This is the core of a brush roller under a pool robot. A bladed mat is wrapped round it and buttoned in, and owners change the mat without taking the roller out.

- The mat fits a core 50 mm across. It has ten studs with 3.9 mm necks, whose barbs grip 3.2 mm below the surface.
- The studs stand in two rows, 12° on either side of the mat's seam. From one end they lie at 17, 41.5, 66, 90.5 and 115 mm in one row, and at 24, 48.5, 73, 97.5 and 122 mm in the other. Seen from outside with that end down, the row that starts at 17 mm is on the left.
- An ABS plug is cemented into each end. Its spigot is 44.42 mm across and 12 mm long; the flanges stand 139 mm apart.
- Torque up to 2.8 N m in a jam.
- Always wet, with chlorine or salt.
- Quantity: 40,000 a year.

A straight round core of 50 mm is a stock pipe size, so this piece is sawn from PVC pipe with a 3 mm wall instead of moulded with a long core. PVC stands pool water and takes solvent cement with ABS plugs.

A wall of just 3 mm suits the studs: their barbs open 3.2 mm below the surface, 0.2 mm behind it. But stock pipe can be 0.5 mm thicker, and the barbs would then stay 0.3 mm inside their holes and might not hold the mat. The tube is therefore bored to 44.5 mm right through, which leaves a wall of 2.75 mm and the barbs 0.45 mm behind it. The ten holes are 4 mm, drilled in a jig through one side only.

A pipe's own bore can stray by 1 mm, too much for a cemented joint that also has to run true. The 44.5 mm bore therefore seats the plugs too, and gives the spigots 0.08 mm for cement. A 0.5 mm chamfer leads them in. The nearest stud hole begins 15 mm from the end, 3 mm clear of the spigot.

The joint hardly notices the torque: 2.8 N m at a radius of 22 mm is 127 N on some 1,670 mm² of cement.

The model, in build123d:

```python
"""Brush tube. It is bored right through for the plugs and the mat's barbs, since a pipe's own bore strays by 1 mm."""

import math
from build123d import *

SIDES = (-1, 1)  # left, right
BRUSH_TUBE = (50, 3)
ROLLER_Y = (5, 144)
STUDS = 5
STUD_PITCH = 24.5
STUD_ROW = 12
STUD_STAGGER = 7
STUD_D = 4
BORE_D = 44.5  # seats the plugs, and lets the barbs open behind the wall
CUT = Mode.SUBTRACT


def slope(degrees):
    return math.tan(math.radians(degrees))


def peg(d, z0, z1, draft=0):
    """A round boss or hole along z, from z0, where it is d across, to z1, toward which it widens by draft."""
    base, high = Plane((0, 0, z0), z_dir=(0, 0, z1 - z0)), abs(z1 - z0)
    return Solid.make_cone(d / 2, d / 2 + high * slope(draft), high, base) if draft else Solid.make_cylinder(d / 2, high, base)


def stud_places():
    """A row on each side of the sleeve's seam, which lies on +x; z points outward from the tube's axis."""
    middle = (ROLLER_Y[1] - ROLLER_Y[0]) / 2
    return [Rot(0, 0, way * STUD_ROW) * Pos(0, 0, middle + (k - STUDS // 2) * STUD_PITCH + way * STUD_STAGGER / 2) * Rot(0, 90, 0) for way in SIDES for k in range(STUDS)]


(d, wall), long = BRUSH_TUBE, ROLLER_Y[1] - ROLLER_Y[0]
with BuildPart() as tube:
    with BuildSketch():
        Circle(d / 2)
        Circle(d / 2 - wall, mode=CUT)
    extrude(amount=long)
    add(peg(BORE_D, -1, long + 1), mode=CUT)
    for end, way in ((0, 1), (long, -1)):
        add(peg(BORE_D + 1, end, end + way * 0.5, -45), mode=CUT)
    add([place * peg(STUD_D, d / 4, d) for place in stud_places()], mode=CUT)

result = tube.part
```
